Ice in a rolling bin must lie clear of its meltwater, on a shelf that lifts out for washing. Take the shelf's centre on the bin floor as datum. The flat floor reaches 326 mm forward, 336 mm back and 213 mm to each side, with 20 mm radii at its front and rear edges. The bin's front wall rises from it at only 42° to the level and the rear wall almost upright, so between the radii the flat runs from 318 mm forward to 317 mm back. A drainage well in it spans 130 mm to each side, 309 mm forward and 292 mm back.

The shelf carries 775 N of cubes spread over it, at 0 °C, and knocks from a scoop. At least 8 litres of water must fit below the ice, of which the well holds 4. All water must find its way to the well. The shelf leaves through a mouth 762 × 457 mm. It touches food. Production is 3,000 a year.

Polycarbonate stays tough at 0 °C under a scoop, and injection moulding gives deck, ribs and holes in one shot. The walls stand within 630 × 400 mm, so they clear the floor's radii and rest on the flats beside the well. At 28 mm high it adds about 7 litres of water room to the well's 4.

The deck is 2.5 mm thick. Thirteen cross ribs, 1.5 mm thick and 42 mm apart, bridge the 260 mm well. Each carries 0.12 N/mm, so the moment is 0.12 × 260² / 8 = 1,010 N mm, and the stress at the rib's lower edge is about 3 MPa.

The 112 holes, all but four of them 9 mm across, sit between the ribs and widen slightly downward to leave the core. Only three ribs run lengthwise, at the centre and 84 mm either side, all above the well. Every cell between ribs therefore reaches over the well and can drain. The well lies wholly inside the outer wall, and water that runs down outside a closed wall could only seep under its edge. Each of the four sides therefore has two notches in its lower edge, 10 mm wide and 3 mm high, midway between ribs.

A 9 mm hole is too small to lift the shelf by, so the two holes next to the middle of each end are 20 mm across, for two fingers of each hand. A single one would lie 21 mm off the middle, and the shelf would tip as it rises.

A deck that ended at its walls would leave a 42 mm gap before it, where the bin's front wall slopes, and one of 22 mm behind it, where cubes fall in and lie wet once the well is full. The deck therefore has a 30 mm lip along its front edge and a 10 mm lip along its rear edge, which leave 12 mm at each. With a 3 mm lip along the sides it measures 670 × 406 mm, and the mould parts in one plane round its edge; the walls beneath narrow downward to leave the core. The ice bends the front lip with only about 1 MPa at its root. The shelf fits one way round only: turned about, its front lip meets the rear wall.

The model, in CadQuery:

```python
"""Drain shelf."""

import cadquery as cq

DRAFT = 1.5
SHELF = (630, 400)
SHELF_H = 28
SHELF_T = 2.5
RIB_T = 1.5
SHELF_HOLES, SHELF_PITCH, SHELF_HOLE = (14, 8), 42, 9
SHELF_LIP = (30, 10, 3)  # at the front (-x), the rear and the sides
GRIP_HOLE = 20  # for a finger
NOTCH_W, NOTCH_H = 10, 3

length, width = SHELF
columns, rows = SHELF_HOLES
deck = SHELF_H - SHELF_T
front, rear, side = SHELF_LIP

outline = cq.Sketch().rect(length, width).vertices().fillet(16).reset()
shelf = cq.Workplane("XY").placeSketch(outline).extrude(deck, taper=DRAFT)
shelf = shelf.rotate((0, 0, deck / 2), (1, 0, deck / 2), 180)  # the walls narrow downward, to leave the core under the lips
top = (
    cq.Workplane("XY", origin=((rear - front) / 2, 0, deck))
    .rect(length + front + rear, width + 2 * side)
    .extrude(SHELF_T)
    .edges("|Z")
    .fillet(16)
)
shelf = shelf.union(top)

cells = (
    cq.Sketch()
    .rect(length - 2 * SHELF_T, width - 2 * SHELF_T)
    .vertices()
    .fillet(16 - SHELF_T)
    .reset()
    .rarray(SHELF_PITCH, SHELF_PITCH, columns - 1, 1)
    .rect(RIB_T, width, mode="s")
    .reset()
    .rarray(2 * SHELF_PITCH, 2 * SHELF_PITCH, 1, 3)  # these hang over the well, so that all cells drain
    .rect(length, RIB_T, mode="s")
    .reset()
    .vertices()
    .filter(lambda v: abs(v.X) < length / 2 - 20 or abs(v.Y) < width / 2 - 20)
    .fillet(2)
    .reset()
)
shelf = shelf.cut(cq.Workplane("XY").placeSketch(cells).extrude(deck, taper=0.5))
shelf = shelf.edges().filter(lambda e: abs(e.Center().z - deck) < 0.1).fillet(0.8)
shelf = shelf.faces(">Z").edges().fillet(1)

hole = cq.Solid.makeCone(SHELF_HOLE / 2 + 0.1, SHELF_HOLE / 2, SHELF_T)
holes = (
    cq.Workplane("XY", origin=(0, 0, deck))
    .rarray(SHELF_PITCH, SHELF_PITCH, columns, rows)
    .eachpoint(lambda loc: hole.moved(loc), True)
)

# the two holes next to the middle of each end are finger holds
grip = cq.Solid.makeCone(GRIP_HOLE / 2 + 0.1, GRIP_HOLE / 2, SHELF_T)
grips = (
    cq.Workplane("XY", origin=(0, 0, deck))
    .rarray((columns - 1) * SHELF_PITCH, SHELF_PITCH, 2, 2)
    .eachpoint(lambda loc: grip.moved(loc), True)
)

# these let water from outside the walls into the well; all lie midway between ribs
notches = (
    cq.Workplane("XY")
    .rarray(length - SHELF_T, 2 * SHELF_PITCH, 2, 2)
    .rect(3 * SHELF_T, NOTCH_W)
    .rarray(7 * SHELF_PITCH, width - SHELF_T, 2, 2)
    .rect(NOTCH_W, 3 * SHELF_T)
    .extrude(NOTCH_H)
)

result = shelf.cut(holes).cut(grips).cut(notches)
```
